We need the seat for a drone's motor. It lies on two clamps round a 16 mm arm tube, with its underside 11.2 mm above the tube's axis. Four M2.5 screws come down into the clamps on a 44 x 22 mm rectangle, 44 along the arm.

Customers bring motors with M3 holes on crosses of 16 x 19, 19 x 25 or 25 x 25 mm, and a shaft end up to 8 mm across that may poke through. Their screws go in from below, with heads 3 mm high. Thrust is 12 N upward at the centre. When the arms are folded another motor seat comes alongside, so stay within 23 mm either side of the tube's axis. Light, cheap, outdoor; 12,000 a year.

A flat plate is enough, since the clamps already hold it 3.2 mm above the tube and the 3 mm screw heads fit below. Phenolic laminate is light and cheap, and one routing job makes outline and holes.

Three hole patterns have to share the space round a 9 mm shaft hole. The 16 x 19 cross lies along and across the arm. The other two share one diagonal pair at 25 mm, and the opposite pair is slotted from 19 to 25 mm, so it serves both.

The outline is a 38 mm disc for the motor, merged into a 49.5 x 27.5 mm rectangle that carries the clamp screws. It reaches 19 mm to each side. Two 13 x 4 mm slots cross the arm's line, 18 mm from the centre.

At 1.6 mm thick, 12 N over the 44 mm between clamps gives 132 N mm. Across the drilled middle, with 9.6 mm³, that is 14 MPa, against 50 allowed.

The part in FreeCAD (millimetres):

```python
"""Motor plate. x runs along the arm; z = 0 is the underside, 11.2 mm above the tube's axis."""

import math
import FreeCAD as App
import Part
from FreeCAD import Vector

M25_CLEAR = 2.7
M3_CLEAR = 3.2
SHEET = 1.6
CLAMP_PITCH = 22
MOTOR_CLAMP_SPAN = 44
MOTOR_PLATE_D, MOTOR_PLATE_L, MOTOR_PLATE_W = 38, 49.5, 27.5
MOTOR_SHAFT_HOLE = 9
MOTOR_SMALL, MOTOR_MIDDLE, MOTOR_LARGE = 16, 19, 25  # one diagonal pair is slotted from 19 to 25
MOTOR_SLOT_X, MOTOR_SLOT_L, MOTOR_SLOT_W = 18, 13, 4

Z = Vector(0, 0, 1)


def upright_edges(shape):
    return [e for e in shape.Edges if e.BoundBox.ZLength > SHEET / 2]


def slot(span, width):
    """Slot along x, centred on the origin; span is between the centres of its ends."""
    a, r = span / 2, width / 2
    edges = [
        Part.LineSegment(Vector(-a, -r, 0), Vector(a, -r, 0)),
        Part.Arc(Vector(a, -r, 0), Vector(a + r, 0, 0), Vector(a, r, 0)),
        Part.LineSegment(Vector(a, r, 0), Vector(-a, r, 0)),
        Part.Arc(Vector(-a, r, 0), Vector(-a - r, 0, 0), Vector(-a, -r, 0)),
    ]
    return Part.Face(Part.Wire([e.toShape() for e in edges])).extrude(Z * SHEET)


def hole(diameter, x=0, y=0):
    return Part.makeCylinder(diameter / 2, SHEET, Vector(x, y, 0))


plate = Part.makeBox(MOTOR_PLATE_L, MOTOR_PLATE_W, SHEET, Vector(-MOTOR_PLATE_L / 2, -MOTOR_PLATE_W / 2, 0))
plate = plate.fuse(Part.makeCylinder(MOTOR_PLATE_D / 2, SHEET)).removeSplitter()
plate = plate.makeFillet(2.5, [e for e in upright_edges(plate) if abs(e.CenterOfMass.x) > MOTOR_PLATE_D / 2])
plate = plate.makeFillet(12, [
    e for e in upright_edges(plate)
    if abs(math.hypot(e.CenterOfMass.x, e.CenterOfMass.y) - MOTOR_PLATE_D / 2) < 0.01
])

cuts = []
for x in (-MOTOR_SLOT_X, MOTOR_SLOT_X):
    side_slot = slot(MOTOR_SLOT_L - MOTOR_SLOT_W, MOTOR_SLOT_W)
    side_slot.rotate(Vector(0, 0, 0), Z, 90)
    side_slot.translate(Vector(x, 0, 0))
    cuts.append(side_slot)
for angle in (135, 315):
    motor_slot = slot((MOTOR_LARGE - MOTOR_MIDDLE) / 2, M3_CLEAR)
    motor_slot.translate(Vector((MOTOR_MIDDLE + MOTOR_LARGE) / 4, 0, 0))
    motor_slot.rotate(Vector(0, 0, 0), Z, angle)
    cuts.append(motor_slot)

cuts.append(hole(MOTOR_SHAFT_HOLE))
for pitch, angle in ((MOTOR_SMALL, 0), (MOTOR_MIDDLE, 90), (MOTOR_LARGE, 45)):
    x = pitch / 2 * math.cos(math.radians(angle))
    y = pitch / 2 * math.sin(math.radians(angle))
    cuts += [hole(M3_CLEAR, x, y), hole(M3_CLEAR, -x, -y)]
for x in (-MOTOR_CLAMP_SPAN / 2, MOTOR_CLAMP_SPAN / 2):
    for y in (-CLAMP_PITCH / 2, CLAMP_PITCH / 2):
        cuts.append(hole(M25_CLEAR, x, y))

result = plate.cut(cuts)
Part.show(result)
```
